- Carries the rotor of a stepper motor and drives a coupling. Datum: the motor's mounting face, z rearward.
- Coupling: bore 9.525, shaft end at z = -31.75, set screw on a flat at least 20 long.
- Two bearings, bore 17, width 12, pressed on: z = 6 to 18 and 48.5 to 60.5. Each needs a shoulder on its inner side.
- Two stamped steel cores, bore 22 ±0.03, 11 long, pressed on from either end. They sit each side of z = 34.25.
- Between the cores lies a brittle magnet ring, bore 26.3, 2 thick with 0.05 of glue a face. It must take no press load, and its field must not be shorted from core to core.
- Housing floor at z = 62.1; the shaft must stop on it after 0.3 of travel.
- Loads: 220 N across at z = -20, 60 N along, 2.2 N m, 1,500 rpm.
- Number a year: 50,000.

A magnetic shaft would join the two cores and short the magnet, so I use stainless steel 303, turned from bar, with the output end and journals ground between centres.

- The output end is 9.525 across, with a flat 25 long and 1 deep. At the foot of the cone, bending is 220 x 21 / 84.8 = 54 MPa.
- A 45 degree cone leads up to the 17 mm journals, which are 0.01 over size for the press fit. Reliefs 1.5 wide let the wheel run out at the shoulders.
- A collar, 26 across and 2.1 wide, stops both cores. That is the magnet plus its glue, so the press load goes into the collar.
- Core seats are 21.97, with a straight knurl 22.06 across and 8 long. Its crests bite over the whole spread of stamped bores, where a plain fit could be loose or far too tight.
- The rear end lies at z = 61.8, which leaves the 0.3.

The part in FreeCAD (millimetres):

```python
"""Shaft."""

import math

import FreeCAD as App
import Part
from FreeCAD import Vector

FRONT_L = 19.5
STACK_L = 29.5
MID_Z = FRONT_L + STACK_L / 2
EDGE = 0.3
BEARING_BORE = 17
BEARING_W = 12
WAVE_GAP = 1.6  # for a wave spring between rear bearing and housing floor: free height 3.55 at 43 N/mm, 84 N of preload, 72 to 90 over the tolerances
END_PLAY = 0.3  # a harder push sets the shaft's end on the rear floor, with the spring at 97 N
FRONT_BEARING_Z = 6
REAR_BEARING_Z = 48.5
SPRING_SEAT_Z = REAR_BEARING_Z + BEARING_W + WAVE_GAP
CORE_L, CORE_BORE = 11, 22
MAGNET_T = 2
BOND = 0.05
SHAFT_D, SHAFT_OUT, CHAMFER = 9.525, 31.75, 0.5
FLAT_L = 25
FLAT_DEPTH = 1
FLAT_R = 1
CONE_Z = 1  # the 45 degree cone starts here
CENTRE_D, CENTRE_SINK, CENTRE_DEPTH = 1.6, 3.35, 3.5  # DIN 332 A 1.6
JOURNAL_D = BEARING_BORE + 0.01  # the top of k5, rounded
SEAT_D, KNURL_D, KNURL_L = CORE_BORE - 0.03, CORE_BORE + 0.06, 8  # straight knurl, drawn plain over its crests
COLLAR_D, COLLAR_W = 26, MAGNET_T + 2 * BOND
RELIEF_W, RELIEF_DEPTH = 1.5, 0.25
COLLAR_FRONT, COLLAR_REAR = MID_Z - COLLAR_W / 2, MID_Z + COLLAR_W / 2
CORE_ZS = (COLLAR_FRONT - CORE_L, COLLAR_REAR)  # 0.7 clear of the housing's hub round each bearing
SHOULDER_Z = FRONT_BEARING_Z + BEARING_W
SHAFT_END = SPRING_SEAT_Z - END_PLAY
# each journal ends in a grinding relief
RELIEF_FRONT, RELIEF_REAR = ([(JOURNAL_D / 2, z), (JOURNAL_D / 2 - RELIEF_DEPTH, z), (JOURNAL_D / 2 - RELIEF_DEPTH, shoulder)]
                             for z, shoulder in ((SHOULDER_Z - RELIEF_W, SHOULDER_Z), (REAR_BEARING_Z + RELIEF_W, REAR_BEARING_Z)))
SHAFT_FRONT = [(SHAFT_D / 2 - CHAMFER, -SHAFT_OUT), (SHAFT_D / 2, CHAMFER - SHAFT_OUT), (SHAFT_D / 2, CONE_Z),
               (JOURNAL_D / 2, CONE_Z + (JOURNAL_D - SHAFT_D) / 2)] + RELIEF_FRONT
SHAFT_REAR = [(JOURNAL_D / 2 - CHAMFER, SHAFT_END), (JOURNAL_D / 2, SHAFT_END - 2 * CHAMFER)] + RELIEF_REAR
SEAT_FRONT, SEAT_REAR = ([(SEAT_D / 2 - EDGE, shoulder), (SEAT_D / 2, shoulder + lead_in), (SEAT_D / 2, collar), (COLLAR_D / 2, collar)]
                         for shoulder, lead_in, collar in ((SHOULDER_Z, 2 * CHAMFER, COLLAR_FRONT), (REAR_BEARING_Z, -2 * CHAMFER, COLLAR_REAR)))

points = [(0, -SHAFT_OUT), *SHAFT_FRONT, *SEAT_FRONT, *reversed(SHAFT_REAR + SEAT_REAR), (0, SHAFT_END), (0, -SHAFT_OUT)]
profile = Part.Face(Part.makePolygon([Vector(x, 0, z) for x, z in points]))
shaft = profile.revolve(Vector(0, 0, 0), Vector(0, 0, 1), 360)

knurls = [Part.makeCylinder(KNURL_D / 2, KNURL_L, Vector(0, 0, z + (CORE_L - KNURL_L) / 2)) for z in CORE_ZS]
shaft = shaft.multiFuse(knurls).removeSplitter()

# the flat
flat_y, flat_z = FLAT_DEPTH - SHAFT_D / 2, FLAT_L - SHAFT_OUT
flat = Part.makeBox(2 * SHAFT_D, SHAFT_D, 2 * FLAT_L, Vector(-SHAFT_D, flat_y - SHAFT_D, flat_z - 2 * FLAT_L))
flat = flat.makeFillet(FLAT_R, [e for e in flat.Edges
                                if abs(e.CenterOfMass.y - flat_y) < 1e-4 and abs(e.CenterOfMass.z - flat_z) < 1e-4])
shaft = shaft.cut(flat)

sink_depth = CENTRE_SINK / 2 / math.tan(math.radians(60 / 2))
for z, inward in ((-SHAFT_OUT, Vector(0, 0, 1)), (SHAFT_END, Vector(0, 0, -1))):
    end = Vector(0, 0, z)
    hole = Part.makeCylinder(CENTRE_D / 2, CENTRE_DEPTH, end, inward)
    sink = Part.makeCone(CENTRE_SINK / 2, 0, sink_depth, end, inward)
    shaft = shaft.cut(hole.fuse(sink))

result = shaft.removeSplitter()
Part.show(result)
```
